A toothed rubber belt carries a wheelchair up stairs. Between its end pulleys it slides on this strip, which lies on the track's beam. The datum is the rear idler's axis, and the belt runs forward from it.

- Beam: a face 50 mm wide, its edges rounded 5 mm, from 34 to 683 mm, 25 mm from the plane through the pulleys' axes. M4 rivet nuts sit flush in its middle line at 70, 358 and 646 mm.
- Idler flange: 32.3 mm radius at 0. Drive pulley flange: 33 mm radius at 716.6 mm. Each has 41 mm between its two flanges.
- Belt: 38 mm wide and moving at 127 mm/s. Its tooth tips run 4.3 mm off the beam's face and its back 10.3 mm off. It must stay in line, and its teeth mustn't catch.
- Stair edges may touch only the belt.
- Load: up to 850 N through one 17 mm belt lug. A single tooth stands behind it, 4.4 mm long at its tip.
- Wet and gritty; 2,000 a year.

Rubber teeth on a wet, gritty surface call for a slippery plastic that needs no grease. HDPE is sold as guide channel, so each strip is a sawn length with a hole, two slots and its lips pared at both ends. It bears the load: only the tooth behind the lug touches it, and 850 / (4.4 x 38) = 5.1 MPa is a fifth of HDPE's yield stress of about 25 MPa.

The floor is 4 mm thick and sits 0.3 mm under the tooth tips, so the belt touches only when a stair edge presses it. Lips 3 mm high leave a 39 mm groove and keep the belt in line. They end 3 mm inside its back, out of reach of the stairs.

The strip is 670 mm long and runs past the beam by 11 mm at the rear and 10 mm at the front, close up to the flanges. Both ends are sawn at 30 degrees, so the teeth ride up a ramp. Three countersunk M4 screws hold it, with their heads flush in the groove.

The flanges let the belt arrive 1.5 mm off the middle, but a 39 mm groove allows it 0.5 mm, so its teeth would climb lips that start square. The lips' inner faces are therefore pared at both ends: the groove is 42 mm wide for the first 40 mm and narrows to 39 mm over the next 15 mm. The belt's return run slides on a like strip on the beam's upper face. It comes down into that groove under a roller at 63 mm, so the wide part reaches as far.

HDPE also grows more than the aluminium beam. At 30 degrees warmer, the 288 mm between two screws gains 288 x 30 x (0.00015 - 0.000023) = 1.1 mm, and in round holes the strip would bow up into the belt. So the two outer holes and their countersinks are slots, 3 mm longer along the strip, which gives 1.5 mm each way. Their screws are only nipped up, with thread lock; the middle one is tightened and holds the strip in place. The ends then move 1.3 mm. With 11 mm past the beam at the front too, the drive pulley's flange would be 1.1 mm away and the strip would touch it. With 10 mm it is 2.1 mm away, and 0.8 mm is left.

The model, in OpenSCAD:

```openscad
// Slide strip. x runs forward from the rear idler's axis, and z outward from the beam's face.

$fn = 96;
eps = 0.01;

CLEAR = 4.5;  // M4 clearance hole
BELT_W = 38;
BEAM_U = [34, 683];
STRIP_T = 4;
STRIP_W = 44;
STRIP_SCREWS = [70, 358, 646];
// lips guide the belt; ramps at the ends lead its teeth on
STRIP_LIP = 3;
STRIP_GROOVE = BELT_W + 1;
STRIP_RAMP = 30;
STRIP_REACH = [11, 10];
STRIP_FLARE = [42, 40, 15];  // the groove's width at its ends, how far it stays so wide, and the length over which it narrows
STRIP_PLAY = 3;  // the outer screws' slots are longer by this, so that the strip can grow; these screws are only nipped up
COUNTERSUNK = 8.96;

ends = [BEAM_U[0] - STRIP_REACH[0], BEAM_U[1] + STRIP_REACH[1]];
high = STRIP_T + STRIP_LIP;
ramp = high / tan(STRIP_RAMP);
head = COUNTERSUNK / 2;
hole = CLEAR / 2;

module blank() {
    rotate([90, 0, 0])
        linear_extrude(STRIP_W, center = true)
            polygon([[ends[0], 0], [ends[1], 0], [ends[1] - ramp, high], [ends[0] + ramp, high]]);
}

// One end of the groove, narrowing towards +x
module flare() {
    mouth = STRIP_FLARE[0];
    wide = STRIP_FLARE[1];
    narrowing = STRIP_FLARE[2];
    polygon([
        [0, -mouth / 2], [wide, -mouth / 2], [wide + narrowing, -STRIP_GROOVE / 2],
        [wide + narrowing, STRIP_GROOVE / 2], [wide, mouth / 2], [0, mouth / 2]
    ]);
}

module groove() {
    translate([0, 0, STRIP_T])
        linear_extrude(STRIP_LIP + eps) {
            translate([ends[0], -STRIP_GROOVE / 2])
                square([ends[1] - ends[0], STRIP_GROOVE]);
            // the lips' inner faces are pared
            translate([ends[0], 0]) flare();
            translate([ends[1], 0]) mirror([1, 0]) flare();
        }
}

// Countersunk hole, drawn out along x by the play
module screw_hole(play = 0) {
    hull()
        for (x = [-play / 2, play / 2])
            translate([x, 0, -eps])
                cylinder(h = STRIP_T + 2 * eps, r = hole);
    hull()
        for (x = [-play / 2, play / 2])
            translate([x, 0, STRIP_T - head])
                cylinder(h = head + eps, r1 = 0, r2 = head + eps);
}

difference() {
    blank();
    groove();
    for (u = [STRIP_SCREWS[0], STRIP_SCREWS[2]])
        translate([u, 0, 0]) screw_hole(STRIP_PLAY);
    translate([STRIP_SCREWS[1], 0, 0]) screw_hole();
}
```
